- Carries three motors and the tool shaft in a SCARA's outer link. 3,000 a year.
- Datum: elbow axis on the underside; z up, mm.
- Elbow gear below: Ø90, 12 M3 on Ø84. Its motor flange above: Ø64 pilot, 4 M4 on Ø84 from 75°.
- Spline nut, x −275: Ø56, Ø72 flange, 6 M4 on Ø64 from 30°.
- Coaxial nut holder, z 63: on Ø83, M4 at 75/140/220/285°, Ø4 dowels at 107.5/252.5°.
- Slotted motor plates, M4: (−119.2±12, ±44), z 61; (−72.7±12, ±28) and earth lugs (−72.7, ±46), z 34.
- Countershaft, x −159.2: Ø50 housing through the floor; plate at z 8, M4 on Ø88 at 90/180/270°.
- M4, z 51.7: cover (−235, ±49), (22, ±46); panel legs (−39±8, ±46.5).
- Accessories below, M4: (−119.2±12, ±44), z −1.
- M3: board (−193±14, ±45), z 63; under cover (−275, ±40), (−150, ±36).
- Stop rings, 60 from the elbow, z −13 to −5: 13 kN in a runaway.

The seats lie at many heights over one floor. A die-cast A380 tray gives them all in one piece: 5 mm floor, 4.5 mm wall, and drafted posts that are milled to height. Ribs tie the tall motor, board and leg posts to the wall.

The motor plates have slots, so a round post would bear on little more than the slot's edges. Those posts have 8 × 15 mm tops.

Both nuts must share one axis. The Ø56 bore and the holder's dowel holes are therefore finished in one set-up.

The elbow stop is a cast lug, 17 × 25 mm and 11 mm deep, with R3 roots at its striking flanks. A blow of 13 kN about 8 mm below the floor bends it with 104 N m, or about 65 MPa at the cored root, which A380 bears. The floor behind it is thickened to 8.5 mm. A Ø58 window leaves the countershaft housing 4 mm all round for belt adjustment.

The part in CadQuery (millimetres):

```python
"""Link 2 frame."""

import math
import cadquery as cq

LINK2 = 275
PITCH = {3: 0.5, 4: 0.7, 5: 0.8, 8: 1.25, 20: 1.5, 32: 1.5}
TAP_DRILL = {3: 2.5, 4: 3.3, 5: 4.2, 8: 6.8, 32: 30.5}
LEAD_IN = 0.5
STOCK = 0.5
DRAFT, CAST_R = 1.5, 1.5  # of cores, bosses and ribs; their root radius
SAVER_D, SAVER_H = 4, 8  # cored holes that thin heavy places


def circle_of(d, count, start=0, centre=(0, 0)):
    """Evenly spaced points on a bolt circle."""
    return at_angles(d, [start + k * 360 / count for k in range(count)], centre)


def at_angles(d, angles, centre=(0, 0)):
    return [(centre[0] + d / 2 * math.cos(math.radians(a)), centre[1] + d / 2 * math.sin(math.radians(a))) for a in angles]


def both_sides(xs, y):
    return [(x, side * y) for x in xs for side in (-1, 1)]


def rise(run, angle):
    return run * math.tan(math.radians(angle))


ELBOW_RING_D, ELBOW_RING_HOLES = 90, circle_of(84, 12)  # size 20 hat type
FLANGE_D = 92
FLANGE_PILOT_D = 64
FLANGE_HOLES = circle_of(84, 4, 15)
BOARD_HOLES = both_sides((-14, 14), 45)
ELBOW_RECESS = 3
QUILL = (-LINK2, 0)
NOSE_R, TAIL_R, CREASE_X, CREASE_R = 57, 63, -125, 60
LINK2_W = 146
COVER_DRAFT = 3
COVER_SCREWS = both_sides((-235,), 49) + both_sides((22,), 46)
FRAME_IN = 9
FRAME_WALL = 4.5
FRAME_FLOOR = 5
RIM_Z = 51.7
POST_D, POST_DRAFT, FRAME_RIB = 8, 0.8, 2.5
MOTOR_POST = (8, 15, 3)  # length, width and corner of its top: a motor plate bears on over 75 mm2 beside each slot
ELBOW_DECK_Z, SPLINE_SEAT_Z, HOLDER_Z = 10.5, 9, 63
HOLDER_BOLTS = 83
HOLDER_PIN_D = 4
HOLDER_PIN_IN = 8
HOLDER_HOLES, HOLDER_PINS = at_angles(HOLDER_BOLTS, (75, 140, 220, 285)), at_angles(HOLDER_BOLTS, (107.5, 252.5))  # two dowels put the screw nut on the spline nut's axis
STOP_LUG, TAIL_LUG = (-55, 17, 25, 11), (48.5, 5, 12, 10)  # x, length, width, height
LUG_ROOT_R, LUG_BACKING, LUG_BACKING_Z, LUG_CORE = 3, (20, 42), 8.5, (16, 8, 14)  # the floor over the stop lug is thickened from the deck to two posts
ACCESSORY_PAD, ACCESSORY_PAD_H = (34, 10), 1
UNDER_SCREWS = both_sides((-LINK2,), 40) + both_sides((-150,), 36)
NUT_RING_D = 56
NUT_FLANGE_D = 72
NUT_FLANGE_HOLES = circle_of(64, 6, 30)
BELT_PITCH = 3
SMALL_TEETH, LARGE_TEETH, LIFT_TEETH, SCREW_TEETH = 20, 72, 36, 54
LIFT_BELT, MOTOR_BELT, SPLINE_BELT = (447, SCREW_TEETH, LIFT_TEETH), (318, LARGE_TEETH, SMALL_TEETH), (375, LARGE_TEETH, SMALL_TEETH)  # length, teeth of the large and small pulleys


def centres(length, large, small):
    """The distance between the pulleys at which the belt is taut."""
    free = length - (large + small) * BELT_PITCH / 2
    return (free + math.sqrt(free ** 2 - 2 * ((large - small) * BELT_PITCH / math.pi) ** 2)) / 4


LIFT_X, COUNTER_X = centres(*LIFT_BELT) - LINK2, centres(*SPLINE_BELT) - LINK2
ROLL_X = COUNTER_X + centres(*MOTOR_BELT)
LIFT_PLATE_Z = 61
LIFT_SLOTS = both_sides((-12, 12), 44)
ROLL_PLATE_Z = 34
ROLL_SLOTS = both_sides((-12, 12), 28)
COUNTER_PLATE_Z = 8
COUNTER_SLOTS = at_angles(88, (90, 180, 270))
FLOOR_WINDOW_D = 58
PAD_D = 14
ARM_BOARD_X = -193
LEG_X = -39
LEG_Y = 38
LEG_FOOT_HOLES = [(-8, 8.5), (8, 8.5)]
LEG_POSTS = both_sides([LEG_X + x for x, _ in LEG_FOOT_HOLES], LEG_Y + LEG_FOOT_HOLES[0][1])


def shifted(points, x, y=0):
    return [(px + x, py + y) for px, py in points]


def tangents(circles):
    """The straight runs of a string drawn anticlockwise round circles (x, y, radius); a negative radius is a hollow."""
    runs = []
    for (x0, y0, r0), (x1, y1, r1) in zip(circles, circles[1:] + circles[:1]):
        out = math.atan2(y1 - y0, x1 - x0) - math.acos((r0 - r1) / math.hypot(x1 - x0, y1 - y0))
        c, s = math.cos(out), math.sin(out)
        runs.append(((x0 + c * r0, y0 + s * r0), (x1 + c * r1, y1 + s * r1)))
    return runs


def string_round(z, circles):
    """The outline of that string."""
    runs = tangents(circles)
    outline = cq.Workplane(origin=(0, 0, z)).moveTo(*runs[0][0])
    for (_, end), (following, _) in zip(runs, runs[1:] + runs[:1]):
        outline = outline.lineTo(*end).tangentArcPoint(following, relative=False)
    return outline.close().val()


def drafted(z, height, draft, circles):
    """A solid on that outline, up or down from z, that narrows by the draft."""
    inset = rise(abs(height), draft)
    far = [(x, y, r - inset) for x, y, r in circles]
    return cq.Workplane(obj=cq.Solid.makeLoft([string_round(z, circles), string_round(z + height, far)], True))


def discs(z, d, height, draft, points=((0, 0),)):
    cone = cq.Solid.makeCone(d / 2, d / 2 - rise(abs(height), draft), abs(height), dir=cq.Vector(0, 0, height))
    return cq.Workplane(origin=(0, 0, z)).pushPoints(points).eachpoint(lambda loc: cone.moved(loc), True)


def pads(z, length, width, r, height, draft, points):
    x, y = length / 2 - r, width / 2 - r
    pad = drafted(z, height, draft, [(-x, -y, r), (x, -y, r), (x, y, r), (-x, y, r)]).val()
    return cq.Workplane().pushPoints(points).eachpoint(lambda loc: pad.moved(loc), True)


def drilled(points, z, d, depth):
    """Holes from height z; a negative depth goes down."""
    return cq.Workplane(origin=(0, 0, z)).pushPoints(points).circle(d / 2).extrude(depth)


def core_depth(size, depth):
    return depth + math.copysign(2 * PITCH[size], depth)


def tapped(points, z, size, depth):
    """Threads with their core holes; the under cover's come out through the floor."""
    return drilled(points, z, size, depth).union(drilled(points, z, TAP_DRILL[size], core_depth(size, depth)))


def seat(point, z, d, depth):
    """A bored seat with its lead-in."""
    lead_in = discs(z, d + 2 * LEAD_IN, math.copysign(LEAD_IN, depth), 45, [point])
    return drilled([point], z, d, depth).union(lead_in)


def link2_plan(inset):
    """Round nose and tail, and two straight flanks that meet in a soft crease."""
    y = LINK2_W / 2 - CREASE_R
    return [(*QUILL, NOSE_R - inset), (CREASE_X, -y, CREASE_R - inset), (0, 0, TAIL_R - inset), (CREASE_X, y, CREASE_R - inset)]


RIM_IN = FRAME_IN - rise(RIM_Z, COVER_DRAFT)
LIFT_POSTS, ROLL_POSTS, COUNTER_PADS = shifted(LIFT_SLOTS, LIFT_X), shifted(ROLL_SLOTS, ROLL_X), shifted(COUNTER_SLOTS, COUNTER_X)
BOARD_POSTS, HOLDER_POSTS, PIN_POSTS = shifted(BOARD_HOLES, ARM_BOARD_X), shifted(HOLDER_HOLES, -LINK2), shifted(HOLDER_PINS, -LINK2)
POST_THREAD, EARTH_POSTS = 10, both_sides((ROLL_X,), 46)
ELBOW_SAVERS = at_angles(99, (-65, 65))  # where the cover's posts meet the deck
ELBOW_FLANGE_HOLES = [(-x, y) for x, y in FLANGE_HOLES]  # that flange lies face down
UNDER_THREAD, ACCESSORY_THREAD = 7, 8


def stop_lug():
    """Its two striking flanks blend into the floor."""
    x, length, width, height = STOP_LUG
    flank = [(width / 2 - rise(height, 2 * DRAFT), -height), (width / 2, 0), (width, 0), (width, 1)]
    outline = flank + [(-y, z) for y, z in reversed(flank)]
    roots = cq.selectors.BoxSelector((-width / 2 - 1, -1, -1), (width / 2 + 1, 0.5, 1))
    section = (
        cq.Sketch()
        .polygon(outline + outline[:1])
        .vertices(roots)
        .fillet(LUG_ROOT_R)
        .reset()
        .vertices("<Y")
        .fillet(1)
        .reset()
    )
    return (
        cq.Workplane("YZ", origin=(x, 0, 0))
        .placeSketch(section)
        .extrude(length, both=True)
        .intersect(pads(0, length, 2 * width, 2, -2 * height, 2 * DRAFT, [(x, 0)]))
    )


def tail_lug():
    x, length, width, height = TAIL_LUG
    return pads(0, length, width, 2, -height, 2 * DRAFT, [(x, 0)])


def frame_outside():
    tray = drafted(RIM_Z, -RIM_Z, COVER_DRAFT, link2_plan(RIM_IN)).union(stop_lug()).union(tail_lug())
    length, width = ACCESSORY_PAD
    half = (length - width) / 2
    for x, y in both_sides((LIFT_X,), LIFT_SLOTS[1][1]):
        tray = tray.union(drafted(0, -ACCESSORY_PAD_H, 20, [(x - half, y, width / 2), (x + half, y, width / 2)]))
    return (
        tray.cut(discs(-ACCESSORY_PAD_H, TAP_DRILL[4] - STOCK, ACCESSORY_THREAD, DRAFT, LIFT_POSTS))
        .cut(discs(0, ELBOW_RING_D - STOCK, ELBOW_RECESS - STOCK, 6))
        .cut(discs(0, SAVER_D, SAVER_H, 2 * DRAFT, ELBOW_SAVERS))
    )


def posts(points, top):
    return discs(1, POST_D + 2 * rise(top - 1, POST_DRAFT), top - 1, POST_DRAFT, points)


def motor_posts(points, top):
    (length, width, r), flare = MOTOR_POST, rise(top - 1, POST_DRAFT)
    return pads(1, length + 2 * flare, width + 2 * flare, r + flare, top - 1, POST_DRAFT, points)


def frame_casting(stock=STOCK):
    """A tray with the seats of the drives; stock lies on the posts and pads that are milled."""
    lug_x = STOP_LUG[0]
    room = (
        drafted(RIM_Z, FRAME_FLOOR - RIM_Z, COVER_DRAFT, link2_plan(RIM_IN + FRAME_WALL))
        .faces("<Z")
        .edges()
        .fillet(CAST_R)
        .cut(discs(ELBOW_DECK_Z + STOCK, FLANGE_D + 3, -ELBOW_DECK_Z, -20))
        .cut(discs(SPLINE_SEAT_Z + STOCK, NUT_FLANGE_D, -SPLINE_SEAT_Z, -20, [QUILL]))
        .cut(pads(LUG_BACKING_Z, *LUG_BACKING, 2, -LUG_BACKING_Z, -20, [(lug_x, 0)]))
    )
    for points, top, width in ((LIFT_POSTS + BOARD_POSTS + LEG_POSTS, RIM_Z - 4, FRAME_RIB), (ROLL_POSTS, ROLL_PLATE_Z - 4, FRAME_RIB), (HOLDER_POSTS[::3], RIM_Z - 4, POST_D - 2)):
        for x, y in points:  # a rib ties each post to the wall
            rib = (
                cq.Workplane()
                .moveTo(x, y + math.copysign(20, y))
                .rect(width + 2 * rise(top, POST_DRAFT), 40)
                .extrude(top, taper=POST_DRAFT)
            )
            room = room.cut(rib)
    for x, y in HOLDER_HOLES[1:3] + HOLDER_PINS:
        room = room.cut(drafted(RIM_Z, -RIM_Z, -POST_DRAFT, [(x - LINK2, y, POST_D / 2 - 1), (2 * x - LINK2, 2 * y, POST_D / 2)]))
    room = room.cut(posts(COVER_SCREWS, RIM_Z))

    core_r, core_y = LUG_CORE[1] / 2, (LUG_CORE[0] - LUG_CORE[1]) / 2
    return (
        frame_outside()
        .cut(room)
        .union(posts(HOLDER_POSTS + PIN_POSTS + BOARD_POSTS, HOLDER_Z + stock))
        .union(motor_posts(LIFT_POSTS, LIFT_PLATE_Z + stock))
        .union(motor_posts(ROLL_POSTS, ROLL_PLATE_Z + stock))
        .union(posts(EARTH_POSTS, ROLL_PLATE_Z + stock))
        .union(posts(LEG_POSTS, RIM_Z + stock))
        .union(discs(1, PAD_D + 2, COUNTER_PLATE_Z + stock - 1, 8, COUNTER_PADS))
        .cut(discs(ELBOW_DECK_Z + STOCK, FLANGE_PILOT_D - STOCK, -ELBOW_DECK_Z - STOCK, 2 * DRAFT))
        .cut(discs(SPLINE_SEAT_Z + STOCK, NUT_RING_D - STOCK, -SPLINE_SEAT_Z - STOCK, 2 * DRAFT, [QUILL]))
        .cut(drafted(LUG_BACKING_Z, -LUG_CORE[2], 2 * DRAFT, [(lug_x, -core_y, core_r), (lug_x, core_y, core_r)]))
        .cut(discs(FRAME_FLOOR, FLOOR_WINDOW_D, -FRAME_FLOOR, 5, [(COUNTER_X, 0)]))
    )


result = (
    frame_casting(0)
    .cut(drilled([(0, 0)], ELBOW_DECK_Z + STOCK, FLANGE_D + 0.5, -STOCK))
    .cut(drilled([QUILL], SPLINE_SEAT_Z + STOCK, NUT_FLANGE_D + 0.5, -STOCK))
    .cut(seat((0, 0), 0, ELBOW_RING_D, ELBOW_RECESS))
    .cut(seat((0, 0), ELBOW_DECK_Z, FLANGE_PILOT_D, -ELBOW_DECK_Z))
    .cut(seat(QUILL, SPLINE_SEAT_Z, NUT_RING_D, -SPLINE_SEAT_Z))
    .cut(drilled(ELBOW_RING_HOLES, 0, 3, ELBOW_DECK_Z))
    .cut(drilled(ELBOW_FLANGE_HOLES, 0, 4, ELBOW_DECK_Z))
    .cut(drilled(shifted(NUT_FLANGE_HOLES, -LINK2) + COUNTER_PADS, 0, 4, SPLINE_SEAT_Z))
    .cut(tapped(UNDER_SCREWS, 0, 3, UNDER_THREAD))
    .cut(tapped(LIFT_POSTS, -ACCESSORY_PAD_H, 4, ACCESSORY_THREAD))
    .cut(tapped(HOLDER_POSTS, HOLDER_Z, 4, -POST_THREAD))
    .cut(tapped(LIFT_POSTS, LIFT_PLATE_Z, 4, -POST_THREAD))
    .cut(tapped(ROLL_POSTS + EARTH_POSTS, ROLL_PLATE_Z, 4, -POST_THREAD))
    .cut(tapped(LEG_POSTS + COVER_SCREWS, RIM_Z, 4, -POST_THREAD))
    .cut(tapped(BOARD_POSTS, HOLDER_Z, 3, -POST_THREAD))
    .cut(drilled(PIN_POSTS, HOLDER_Z, HOLDER_PIN_D, -HOLDER_PIN_IN - 1))
)
```
